We need 400 a year of the plate that forms each side of a lifter's column and tail. Datum: floor under the front axle, x forward, z up.

- Boom pivot: 60 mm boss at (−1045, 1095), pulling up with 11 kN per plate.
- The column leans back 11 degrees. The strip that closes it has an outer radius of 75 about the pivot and runs on straight down both edges. A bulkhead follows the front edge down to the deck at z 123.
- Tail decks span z 310 to 486 and end at x −1297. A belly plate slopes from (−1075, 310) to (−880, 123).
- Two 25 mm studs at (−1009, 404) and (−1263, 404) carry 186 kg of weights outside.
- An equipment box hangs on M8 screws at x −1024 and −968, z 705 and 915.

Once closed, the column can't be reached inside.

One flat plate can serve both column and tail, so the weights' load passes into the column without a joint. It is 10 mm S355, laser-cut, and the same piece fits left and right.

The outline follows the neighbours: a 75 mm radius round the pivot, straight flanks at 11 degrees, then the tail and the sloping belly. Beside the boss 45 mm of plate remains on each side, so the boom's pull gives only 11,000/(2 × 45 × 10) = 12 MPa.

Strength at the pivot therefore doesn't set the thickness. The box screws do more to set it: nuts inside the closed column would be out of reach, so the four M8 holes are threaded in the plate itself, and 10 mm gives them enough turns.

The boss and stud holes have 0.3 mm of play for welding. Both faces' edges are broken by 0.3 mm so that the powder coat holds there.

The model, in CadQuery:

```python
"""Cheek, drawn lying flat: x and the origin are the brief's, y is the brief's height z, and the thickness runs along the program's z."""

import math
import cadquery as cq

PLATE = 10
WALL = 8
SLIP = 0.3  # play of the boss or a stud in the cut hole that it is welded into
EDGE_BREAK = 0.3  # on the outline's edges, dressed by hand
PIN = 25
FLOOR_Z = 115
DECK = FLOOR_Z + WALL
PIVOT_X, PIVOT_Z = -1045, 1095
LEAN = 11
COLUMN_R = 75
TAIL_X, TAIL_TOP, TAIL_BOTTOM = -1297, 486, 310
BELLY_TOP_X, BELLY_FOOT_X = -1075, -880
PIVOT_BOSS_D = 60
STUDS = [(-1009, 404), (-1263, 404)]
BOX_X = -996
BOX_Z = 810
BOX_BOLTS = [(x, z) for x in (-28, 28) for z in (-105, 105)]


def polar(r, angle, centre=(0, 0)):
    return centre[0] + r * math.cos(math.radians(angle)), centre[1] + r * math.sin(math.radians(angle))


def column_x(ahead, z):
    """x at height z of a line that runs so far ahead of the column's middle."""
    return PIVOT_X + ahead / math.cos(math.radians(LEAN)) + (PIVOT_Z - z) * math.tan(math.radians(LEAN))


BELLY = (BELLY_TOP_X, TAIL_BOTTOM), (BELLY_FOOT_X, DECK)


def screws_of(centres, pattern):
    return [(cx + x, cy + y) for cx, cy in centres for x, y in pattern]


PIVOT = (PIVOT_X, PIVOT_Z)

plate = (
    cq.Workplane("XY")
    .moveTo(column_x(COLUMN_R, DECK), DECK)
    .lineTo(*polar(COLUMN_R, LEAN, PIVOT))
    .threePointArc(polar(COLUMN_R, LEAN + 90, PIVOT), polar(COLUMN_R, LEAN + 180, PIVOT))
    .lineTo(column_x(-COLUMN_R, TAIL_TOP), TAIL_TOP)
    .lineTo(TAIL_X, TAIL_TOP)
    .lineTo(TAIL_X, TAIL_BOTTOM)
    .lineTo(*BELLY[0])
    .lineTo(*BELLY[1])
    .close()
    .extrude(PLATE)
    .faces("|Z")
    .edges()
    .chamfer(EDGE_BREAK)
)

result = (
    plate.faces(">Z")
    .workplane(origin=(0, 0, PLATE))
    .pushPoints([PIVOT])
    .hole(PIVOT_BOSS_D + SLIP)
    .pushPoints(STUDS)
    .hole(PIN + SLIP)
    .pushPoints(screws_of([(BOX_X, BOX_Z)], BOX_BOLTS))
    .hole(8)
)
```
